Job: the lower leg of a motor-driven cyclist figure, from knee to pedal. Quantity is 4,000 a year, one shape for both sides.

Datum is the crank axis. The hip pivot is 9.5 mm behind it and 39.5 mm above. The thigh is 32.5 mm between pivots and the pedal circles at 5.5 mm radius. The knee points forward and carries a 6 mm ring that must pass under a bar whose underside is 32 mm above the crank axis. The leg must never straighten and lock.

At the knee, the thigh turns freely on a plain 2 mm dowel (m6), which has to stay fixed in the shin. The pedal pin is 2 to 2.05 mm and turns in the shin, between two faces 3.3 mm apart. A jammed crank pushes with about 2.4 N. Everything runs dry.

Length comes first. At 30 mm between holes, the knee ring's top reaches about 31.55 mm above the crank axis, 0.45 mm under the bar; a 31 mm shin would strike it. The pedal is never more than 46.1 mm from the hip, against 62.5 mm for a straight leg, so the leg can't lock.

The shape is a flat link, laser-cut from 3 mm acrylic, which fits the 3.3 mm gap at the pedal.

The two holes differ. The knee end is reamed to 1.99 mm and grips the dowel, so no fastener is needed. The pedal end is 2.25 mm and runs with at least 0.2 mm of room.

The crank's push is no issue: 2.4 N along the shank, its thinnest section at 3.5 × 3 = 10.5 mm², is 0.2 MPa. The thigh bears on the dowel 3.4 mm to one side of the shin's mid-plane, which adds 2.4 × 3.4 / (3.5 × 3² / 6) = 1.6 MPa of bending, still little for acrylic, which breaks at about 70 MPa. The dowel's grip loads the part more: at 2.002 to 2.008 mm the dowel is 0.012 to 0.018 mm over its hole, which puts about 15 to 22 MPa of tension round the knee hole. That is well short of breaking the eye, but acrylic under lasting tension can craze where alcohol or solvent touches it, so the shin is cleaned with soapy water only. The 6 mm eyes and 3.5 mm shank are sized for handling and looks.

The model, in build123d:

```python
"""Shin. The knee hole is at the origin, the pedal hole on +X, and the sheet lies from z = 0 up."""

from math import atan2, cos, degrees, dist, radians, sin
from build123d import *

SHEET = 3
GRIP_D = 1.99  # reamed hole that grips a plain pin
RUN_D = 2.25  # hole that runs or slips on a pin
RING_D = 6  # rings, and the eyes of the limbs
LIMB_W = 3.5
SHIN = 30


def polar(origin, length, angle):
    return origin[0] + length * cos(radians(angle)), origin[1] + length * sin(radians(angle))


def heading(a, b):
    return degrees(atan2(b[1] - a[1], b[0] - a[0]))


def bar(a, b, width):
    """A round-ended bar from a to b."""
    with BuildSketch() as outline:
        with Locations(((a[0] + b[0]) / 2, (a[1] + b[1]) / 2)):
            SlotCenterToCenter(dist(a, b), width, rotation=heading(a, b))
    return outline.sketch


def inside_corners(sketch):
    """The sharp corners of a sketch that have material on more than half of the way round."""
    face = sketch.face()
    around = lambda v: sum(face.is_inside((*polar((v.X, v.Y), 0.05, a + 3), 0)) for a in range(0, 360, 15))
    return [v for v in sketch.vertices() if around(v) > 13]


path = [(0, 0), (SHIN, 0)]
holes = (GRIP_D, RUN_D)

with BuildPart() as link:
    with BuildSketch() as outline:
        for a, b in zip(path, path[1:]):
            add(bar(a, b, LIMB_W))
        with Locations(path[0], path[-1]):
            Circle(RING_D / 2)
        fillet(inside_corners(outline.sketch_local), RING_D / 2)
    extrude(amount=SHEET)
    for end, hole in zip((path[0], path[-1]), holes):
        with Locations(end):
            Hole(hole / 2)

result = link.part
```
